I need a ballast piece for the stern of an underwater vehicle. Three hang side by side under a plastic deck, and the crew takes them off or adds more to trim for fresh or salt water.

Each should pull down with about 1.6 kg in fresh water. It bolts against the deck's flat underside, where M6 steel inserts, 12 mm deep, sit 70 mm apart across the vehicle. The rows are 33 mm apart fore and aft, so neighbours must not touch. There is 55 mm free below the deck and 230 mm across. Thruster ducts pass below, so nothing may hang proud of the piece. A hex key comes straight up from underneath. It lives in the sea without care. We use 360 a year.

Weight in water is what counts, so the metal should be dense and need no coating. Stainless 316 flat bar does both and only has to be sawn, drilled and rounded along its edges.

A bar of 30 x 40 mm, 200 mm long, weighs about 1.9 kg and displaces 0.24 litre, so it pulls down with 1.65 kg. The 30 mm side lies fore and aft and leaves 3 mm between neighbours. The 40 mm side stands downward, inside the 55 mm of room.

Two 6.6 mm holes 70 mm apart run through the 40 mm. Each has a counterbore 7 mm deep, which hides the 6 mm head of an M6 cap screw. That leaves 33 mm under the head, so a standard 45 mm screw reaches 12 mm into the insert, its full length.

Drawn bar comes with nearly sharp corners, so the long edges are milled or ground to a 2 mm radius for the crew's hands.

The part in build123d (millimetres):

```python
"""Trim weight, drawn upside down: z = 0 lies against the deck, +z points down and y runs across the vehicle."""

from build123d import *

CLEARANCE = {2.5: 2.9, 3: 3.4, 4: 4.5, 5: 5.5, 6: 6.6, 8: 9, 10: 11}
CAP_HEAD = {2.5: 4.5, 3: 5.5, 4: 7, 5: 8.5, 6: 10, 8: 13, 10: 16}
BAR_EDGE = 2  # radius to which the long edges are rounded
WEIGHT, WEIGHT_PITCH, WEIGHT_BORE = (30, 200, 40), 70, 7
ABOVE = (Align.CENTER, Align.CENTER, Align.MIN)


def rod(d, top, bottom):
    return Solid.make_cylinder(d / 2, top - bottom, Plane.XY.offset(bottom))


class BoredHole(BasePartObject):
    """A clearance hole with a counterbore for a cap screw."""

    def __init__(self, d, depth, bore):
        super().__init__(rod(CLEARANCE[d], 0, -depth).fuse(rod(round(CAP_HEAD[d] * 1.09, 1), 0, -bore)), mode=Mode.SUBTRACT)


WEIGHT_HOLES = [Pos(0, s * WEIGHT_PITCH / 2, WEIGHT[2]) for s in (-1, 1)]

with BuildPart() as weight:
    Box(*WEIGHT, align=ABOVE)
    fillet(weight.edges().filter_by(Axis.Y), BAR_EDGE)
    with Locations(WEIGHT_HOLES):
        BoredHole(6, WEIGHT[2], WEIGHT_BORE)

result = weight.part
```
